Three guide blocks in a row are screwed to an aluminium plate and may slip sideways under shock. Something must fill the gap between them and a shoulder in the plate.

- The shoulder is 4 mm high. The blocks' flanks stand about 15.5 mm from it, but this differs by some tenths from one machine to the next.
- The blocks are 58 mm long and 255 mm apart.
- Each can push toward the shoulder with 12 kN in a hard stop.
- The plate has M5 threads at 130 mm, four in all, midway between flank and shoulder.
- A second row of three blocks, on a parallel rail of the same ram, is pushed against a facing shoulder on the plate's other side.
- The rails must not be forced out of parallel.
- One per machine, 40 machines a year, in oily air.

Since every gap is different, the part has to be fitted, and a plain bar is the easiest thing to fit. I start with 15.9 mm flat bar and grind both long edges to the measured gap, nominally 15.5 mm. Loose screws or wedges would need setting and could work free.

At 580 mm it covers all three blocks, which span 568 mm. The thickness of 6.35 mm stands above the 4 mm shoulder, so the shoulder is used to its full height: 12,000 / (58 x 4) = 52 MPa on the aluminium.

Steel keeps its edge against the hardened blocks. The four screws only hold the bar down; their 5.5 mm holes let it lie against the shoulder. The sawn ends are broken and the bar is blackened.

The model, in FreeCAD:

```python
"""Block gib."""

import FreeCAD as App
import Part
from FreeCAD import Vector

INCH = 25.4
GRIND = 0.4
CLEARANCE = {5: 5.5, 6: 6.6, 8: 9, 10: 11, 12: 13.5, 16: 17.5, 20: 22}
EDGE_BREAK = 0.4  # at 45 degrees, on the open cut edges of the steel pieces that are too large to tumble


def row(count, pitch, middle=0):
    return [middle + (k - (count - 1) / 2) * pitch for k in range(count)]


def grid(xs, ys):
    return [(x, y) for x in xs for y in ys]


def on(z, points):
    return [Vector(x, y, z) for x, y in points]


GIB_L, GIB_W, GIB_T, GIB_SCREWS = 580, 0.625 * INCH - GRIND, 0.25 * INCH, grid(row(4, 130), [0])


def drilled(shape, points, d, depth):
    return shape.cut([Part.makeCylinder(d / 2, depth, p, Vector(0, 0, -1)) for p in points])


def make_block_gib():
    """Takes the three blocks' side load to their shoulder. It is ground to the width between the plate's two shoulders less that over both rows of blocks on their rails."""
    gib = Part.makeBox(GIB_L, GIB_W, GIB_T, Vector(-GIB_L / 2, -GIB_W / 2, 0))
    end_edges = [e for e in gib.Edges if abs(e.CenterOfMass.x) > GIB_L / 2 - 0.01]
    gib = gib.makeChamfer(EDGE_BREAK, end_edges)
    return drilled(gib, on(GIB_T, GIB_SCREWS), CLEARANCE[5], GIB_T)


result = make_block_gib()
Part.show(result)
```
